- Top end of a 40 A fuse link to IEEE C37.42. It hangs the link in its tube and leads the current from a screwed cap into the fuse element.
- Datum: the underside of the head; distances run down the tube.
- Head: 19 mm across, the standard's size up to 100 A. The cap squeezes it on a washer with an 8.4 mm hole.
- Fuse element (silver) and strain wire (nichrome): each 1 mm thick, side by side with axes 2.4 apart. They need 60 mm free above the next fitting, which starts at 84.
- Paper tube: bore 6.6, from 10 to 110, glued to this part.
- Load: the link's tail is kept taut with about 40 N.
- Dry under the cap, but in coastal air.
- One link goes with each fuse, 3,000 a year, and tooling must pay back in two years.

Copper carries the current and is soft enough to crimp on thin wires. The button is turned from bar and drilled, which needs no die, then tinned against salty air.

The head is 19 across and 1.5 thick. The shank is 6.5 across, which leaves 0.05 a side for glue in the paper tube. Beside the wire holes it has 31.3 mm² of copper, or 1.3 A/mm² at 40 A.

The shank ends 24 below the head, where the 60 mm of free wire must begin. The paper tube therefore laps it by 14. The crimps take the last 8 of that, and 6 mm of round shank is left above them for the glue.

Each wire has its own 1.1 mm hole, 8 deep. Holes of the wires' own 1 mm would leave no play to slip a wire in, and the tin narrows them further. There is 1.3 mm of copper between the holes and 1.5 outside them; crimping takes up the play. If one wire took the whole 40 N, its crimp would see 40 / (π × 1 × 8) = 1.6 MPa.

The part in build123d (millimetres):

```python
"""Link button."""

from build123d import *

BUTTON_D = 19
BUTTON_T = 1.5
SHANK_D, SHANK_L, CRIMP_L = 6.5, 24, 8
ELEMENT_D = 1
STRAIN_D = 1
WIRE_Y = 1.2
WIRE_PLAY = 0.1  # to slip the tinned holes over the wires; crimping takes it up
UP = (Align.CENTER, Align.CENTER, Align.MIN)
DOWN = (Align.CENTER, Align.CENTER, Align.MAX)
WIRES = [(WIRE_Y, ELEMENT_D), (-WIRE_Y, STRAIN_D)]

with BuildPart() as button:
    Cylinder(BUTTON_D / 2, BUTTON_T, align=DOWN)
    Cylinder(SHANK_D / 2, SHANK_L, align=UP)
    for y, d in WIRES:
        with Locations((0, y, SHANK_L)):
            Hole((d + WIRE_PLAY) / 2, CRIMP_L)

result = button.part
```
